A palm-sized steering servo needs its underside closed against dust and spray, and its power transistors cooled through that closure. Heights are from the servo's underside.

- The case above has a 41 x 20 mm footprint with 2 mm corners and starts at z 4. Its recess is 39.1 x 18.1 mm and 1.35 mm deep, widened to 39.5 x 18.5 mm over the first 0.8 mm for a 0.6 mm O-ring.
- Four M2 threads in the case, at (±17.9, ±7.3). The pan heads, 4 mm across and 1.6 mm high, must not stand below the underside, and each screw is sealed by a 0.5 mm O-ring.
- A circuit board up to 37 x 16 mm, cut away round the screws, has its underside at z 3. Transistors 0.8 mm tall hang from its middle and are cooled through a silicone pad that works at 1.2 mm thick.
- 3,000 a year, with little money for tooling.

Heat has to pass through this cover, so it is aluminium: 6061-T6, milled in two set-ups and anodised. No die is needed.

The pad sets the floor. Board at z 3, less 0.8 mm of transistor and 1.2 mm of pad, puts the floor's inside face at z 1, which leaves 1 mm of metal.

A 39 x 18 mm lip enters the case with 0.05 mm of play a side. A groove 0.2 mm deep round it leaves 0.45 mm for the 0.6 mm O-ring, a 25% squeeze. The lip is 0.7 mm thick, and 0.5 mm behind the groove.

Corner notches 1.7 mm deep take the 1.6 mm screw heads. Each has a pocket 0.4 mm deep that squeezes the screw's ring by 20%. Inside, at least 0.8 mm of wall stands round each notch, and the tray follows it, so the board can use the room between the screws. The cover is symmetrical and fits either way round.

CAD program (FreeCAD, mm):

```python
"""Bottom cover."""

import FreeCAD as App
import Part
from FreeCAD import Vector

CASE_L, CASE_W, CASE_H, CASE_R = 41, 20, 29, 2
SEAM_Z = 4
SHOULDER_Z = 16.4
DECK_Z = 17.7
SPIGOT_L, SPIGOT_W, SPIGOT_R = 39, 18, 1.5
SPIGOT_H = DECK_Z - SHOULDER_Z
SEAL_SINK = 0.2
SEAL_ROOM = 0.8
SCREW_SEAL_D = 3.2
SCREW_SEAL_DEPTH = 0.4
SCREW_X, SCREW_Y = 17.9, 7.3
NOTCH_R, NOTCH_Z = 2.1, 1.7
EDGE = 0.15
M2_CLEAR = 2.2
FLOOR, LIP, NOTCH_WALL = 1, 0.7, 0.8
ROOM_R = 1.6
CORNERS = [(sx * SCREW_X, sy * SCREW_Y) for sx in (-1, 1) for sy in (-1, 1)]


def upright_edges(shape):
    return [e for e in shape.Edges if abs(e.Vertexes[0].Z - e.Vertexes[-1].Z) > 0.01]


def rounded_block(length, width, height, radius, z, x=0, y=0):
    """A block with rounded upright edges, centred on x, y and standing on z."""
    block = Part.makeBox(length, width, height, Vector(x - length / 2, y - width / 2, z))
    return block.makeFillet(radius, upright_edges(block))


def chamfer_top(shape):
    top = shape.BoundBox.ZMax
    return shape.makeChamfer(EDGE, [e for e in shape.Edges if abs(e.CenterOfMass.z - top) < 0.01])


def spigot(z, height, grow=0.0):
    """The register between two case parts, or the room round it."""
    return rounded_block(SPIGOT_L + 2 * grow, SPIGOT_W + 2 * grow, height, SPIGOT_R + grow, z)


def notches(z, height):
    """Four corner notches, each rounded about its case screw."""
    return [
        rounded_block(6 * NOTCH_R, 6 * NOTCH_R, height, NOTCH_R, z,
                      sx * (SCREW_X + 2 * NOTCH_R), sy * (SCREW_Y + 2 * NOTCH_R))
        for sx in (-1, 1) for sy in (-1, 1)
    ]


def tray(z, height, inset=0.0):
    """The room in the bottom cover between its four screw columns, or the board that lies in it."""
    column = NOTCH_R + NOTCH_WALL + inset
    along = rounded_block(SPIGOT_L - 2 * (LIP + inset), 2 * (SCREW_Y - column), height, ROOM_R - inset, z)
    across = rounded_block(2 * (SCREW_X - column), SPIGOT_W - 2 * (LIP + inset), height, ROOM_R - inset, z)
    room = along.fuse(across).removeSplitter()
    at_column = [
        e for e in upright_edges(room)
        if abs(e.CenterOfMass.x) + abs(e.CenterOfMass.y) < SCREW_X + SCREW_Y - 2 * column + EDGE
    ]
    return room.makeFillet(NOTCH_R + inset, at_column)


cover = chamfer_top(rounded_block(CASE_L, CASE_W, SEAM_Z, CASE_R, 0))
cover = cover.cut(notches(0, NOTCH_Z))

# Lip and room for the board
seal_seat = spigot(SEAM_Z, SEAL_ROOM, -SEAL_SINK)
lip = chamfer_top(spigot(SEAM_Z + SEAL_ROOM, SPIGOT_H - SEAL_ROOM))
cover = cover.multiFuse([seal_seat, lip]).removeSplitter()
cover = cover.cut(tray(FLOOR, SEAM_Z + SPIGOT_H - FLOOR))

for x, y in CORNERS:
    place = Vector(x, y, NOTCH_Z)
    cover = cover.cut(Part.makeCylinder(SCREW_SEAL_D / 2, SCREW_SEAL_DEPTH, place))
    cover = cover.cut(Part.makeCylinder(M2_CLEAR / 2, CASE_H, place))

result = cover.removeSplitter()
Part.show(result)
```
